Between lifting points, the top bar of an oil tank needs tying down to the tray at the bottom. The tie has to run outside, past a thin finned wall that it must not touch.

Heights are measured down from the rim's underside, and depths out from the top bar's outer face. The top bar's face runs from 0 to 70 mm. The thin wall covers 60 to 1,060 mm, with a weld seam along both edges, and bulges out to 4.5 mm. The tray's face, flush with the top bar, is flat from 1,050 to 1,122 mm. The rim overhangs 45 mm. Fins stand on both sides, 35 mm apart, and air must rise between them.

In a lift the tie carries 4.9 kN of tension, entering and leaving at the flush faces. Factor 1.5 on yield, outdoors, 1,200 pieces a year.

Because the wall is in the way, the pull can't run straight from face to face. The tie must step out round it, and that offset governs its width.

I use a flat strip on edge: S235 plate, 8 mm thick, 39 mm wide and 1,115 mm long, laser cut. A shallow relief 10 mm deep, from 50 to 1,070 mm down, clears the wall's bulges by 5.5 mm at rest and both seams by 10 mm. Its corners have a 5 mm radius.

In the relief 29 mm of width remains. Tension is 4,900 / (29 × 8) = 21 MPa. The section's centre is 24.5 mm from the load line, so bending adds 4,900 × 24.5 / (8 × 29² / 6) = 107 MPa. Together that is 128 MPa, against 157 allowed. A strip 25 mm wide would exceed 300 MPa.

The same bending sets the relief's depth. It bows the strip's middle toward the wall, by 4,900 × 24.5 × 1,020² / (8 × 210,000 × 8 × 29³ / 12) = 4.6 mm if the welded ends are free to turn, and the gap is 5.5 mm. A relief 7 mm deep in a strip 36 mm wide would leave a gap of only 2.5 mm against a bow of 4.0 mm, so the tie could touch the wall in a lift. At 39 mm wide the strip still fits under the rim.

There is 50 mm to weld at the top bar and 45 mm at the tray, and the top end also meets the rim. At 8 mm thick it leaves 13.5 mm for air on either side.

CAD program (FreeCAD, mm):

```python
"""Collar rib. Hangs from the corner of collar and rim, and ties them to the tray."""

import FreeCAD as App
import Part
from FreeCAD import Vector

BASE_H = 140
TRAY_H = 90
FIN_H = 1000
LAP = 10  # the fins' ends lie on tray and collar, and the seam ties each straight to them
FIN_BOTTOM = BASE_H + TRAY_H - LAP
FIN_MID, FIN_TOP = FIN_BOTTOM + FIN_H / 2, FIN_BOTTOM + FIN_H
COLLAR_H = 70
RIM_Z = FIN_TOP - LAP + COLLAR_H
RIB_T = 8
RIB_W = 39
RIB_L = 1115
RIB_CLEAR, RIB_CLEAR_L, RIB_CLEAR_R = 10, FIN_H + 2 * LAP, 5  # clears the wall's dimples and seams, also when a lift bows the rib toward them

rib = Part.makeBox(RIB_W, RIB_L, RIB_T, Vector(0, -RIB_L, -RIB_T / 2))
clear = Part.makeBox(
    2 * RIB_CLEAR, RIB_CLEAR_L, RIB_T,
    Vector(-RIB_CLEAR, FIN_MID - RIM_Z - RIB_CLEAR_L / 2, -RIB_T / 2),
)
rib = rib.cut(clear)

# the two inner corners of the clearance
corners = [
    e for e in rib.Edges
    if abs(e.CenterOfMass.x - RIB_CLEAR) < 1e-3 and abs(e.Length - RIB_T) < 1e-3
]
rib = rib.makeFillet(RIB_CLEAR_R, corners)

result = rib
Part.show(result)
```
